On the motor that swings a palletizing robot, this gear drives a hardened wheel of 88 teeth, module 2 and 20° pressure angle, at a quarter of the motor's speed and 110 mm from its shaft. Measured from the motor's mounting face, the wheel's teeth lie 31 to 53 mm away, and the 22 mm shaft has a shoulder at 7 mm, ends at 57 mm with an M6 thread, and carries a 6 mm key; gear and motor are pulled out together through a 56 mm hole. It runs in grease at up to 2,100 rpm, reverses at every cycle with peaks of 28 N m, and 150 are needed a year.

A ratio of 4 to the 88-tooth wheel gives 22 teeth. At module 2 that is a 44 mm pitch circle, which fits the 110 mm centre distance. The tips measure 48 mm and pass the 56 mm hole.

The peak tooth force is 28 / 0.022 = 1.3 kN. Over the wheel's 22 mm width that bends the teeth with about 90 MPa, but constant reversing wears soft flanks. So the gear is hobbed from 16MnCr5, case-hardened, and ground in the bore.

- The teeth are 32 mm long and overlap the wheel by 5 mm at each end, so the axial position isn't critical.
- A 34 mm hub fills the way to the shaft's shoulder.
- The whole gear is 51 mm long on 50 mm of shaft. The end washer therefore clamps the gear and not the shaft.
- Under the teeth, 5.7 mm of steel remains over the keyway.

CAD program (build123d, mm):

```python
"""A1 pinion. z = 0 is its toothed end, 58 mm from the motor's mounting face; z points toward the motor."""

import math
from build123d import *

UP = (0, 0, 1)
RIGHT = (1, 0, 0)
FRONT = (0, -1, 0)
CUT = Mode.SUBTRACT
LEAD = 0.8  # lead-in chamfer
PILOT_DEEP = 5
SHAFT, SHAFT_L, SHAFT_KEY, SHAFT_SHOULDER = 22, 57, 6, PILOT_DEEP + 2
A1_MODULE = 2
A1_TEETH = 22
A1_PINION_W = 32


def polar(r, angle):
    return r * math.cos(math.radians(angle)), r * math.sin(math.radians(angle))


def corners(w, h, z=0, at=(0, 0)):
    return [(at[0] + i * w / 2, at[1] + j * h / 2, z) for i, j in ((-1, -1), (1, -1), (1, 1), (-1, 1))]


def outline(points, plane=Plane.XY):
    """A closed sketch through (x, y), or (x, y, corner radius)."""
    if sum(a[0] * b[1] - a[1] * b[0] for a, b in zip(points, [*points[1:], points[0]])) < 0:
        points = points[::-1]
    with BuildSketch(plane) as sketch:
        Polygon(*[p[:2] for p in points], align=None)
        for x, y, r in (p for p in points if len(p) > 2 and p[2]):
            fillet(sketch.vertices().sort_by_distance((x, y, 0))[0], r)
    return sketch.sketch


def oblong(w, h, r=0, at=(0, 0), plane=Plane.XY):
    return outline([(x, y, r) for x, y, _ in corners(w, h, at=at)], plane)


def round_(d, at=(0, 0), plane=Plane.XY):
    with BuildSketch(plane) as sketch:
        with Locations(at):
            Circle(d / 2)
    return sketch.sketch


def turned(points, at=(0, 0), mode=Mode.ADD):
    """Revolves a half section of (radius, z) about an upright axis."""
    revolve(outline(points, Plane((*at, 0), x_dir=RIGHT, z_dir=FRONT)), Axis((*at, 0), UP), mode=mode)


def bore(d, mouth, floor):
    """Half section of a bore with its lead-in."""
    lead = math.copysign(LEAD, floor - mouth)
    return [(0, mouth), (d / 2 + LEAD, mouth), (d / 2, mouth + lead), (d / 2, floor), (0, floor)]


def gear_teeth(module, teeth, plane=Plane.XY):
    """Involute teeth of 20 degrees with a backlash of a twentieth of the module; one is centred on +x."""
    pitch, alpha = module * teeth / 2, math.radians(20)
    base, tip, root = pitch * math.cos(alpha), pitch + module, pitch - 1.25 * module
    involute = lambda a: math.tan(a) - a
    half = lambda r: math.degrees((math.pi / 4 - 0.025) * module / pitch + involute(alpha) - involute(math.acos(min(base / r, 1))))
    radii = [max(base, root) + (tip - max(base, root)) * k / 4 for k in range(5)]
    with BuildSketch(plane) as sketch:
        with BuildLine():
            for angle in (360 * k / teeth for k in range(teeth)):
                for hand in (-1, 1):
                    Spline(*[polar(r, angle + hand * half(r)) for r in radii])
                    if base > root:
                        Line(polar(root, angle + hand * half(base)), polar(base, angle + hand * half(base)))
                ThreePointArc(polar(tip, angle - half(tip)), polar(tip, angle), polar(tip, angle + half(tip)))
                ThreePointArc(polar(root, angle + half(root)), polar(root, angle + 180 / teeth), polar(root, angle + 360 / teeth - half(root)))
        make_face()
    return sketch.sketch


def keyway(shaft, key):
    """How far a DIN 6885 hub keyway reaches from the axis."""
    return shaft / 2 + {6: 2.8, 10: 3.3}[key]


A1_PINION_L = SHAFT_L - SHAFT_SHOULDER + 1
A1_PINION_HUB = 34
module = A1_MODULE
teeth = A1_TEETH
width = A1_PINION_W
hub = A1_PINION_HUB
length = A1_PINION_L
shaft = SHAFT
key = SHAFT_KEY

with BuildPart() as part:
    extrude(gear_teeth(module, teeth), width, dir=UP)
    extrude(round_(hub), length)
    turned(bore(shaft, length, 0), mode=CUT)
    extrude(oblong(keyway(shaft, key), key, at=(keyway(shaft, key) / 2, 0)), length, mode=CUT)

result = part.part
```
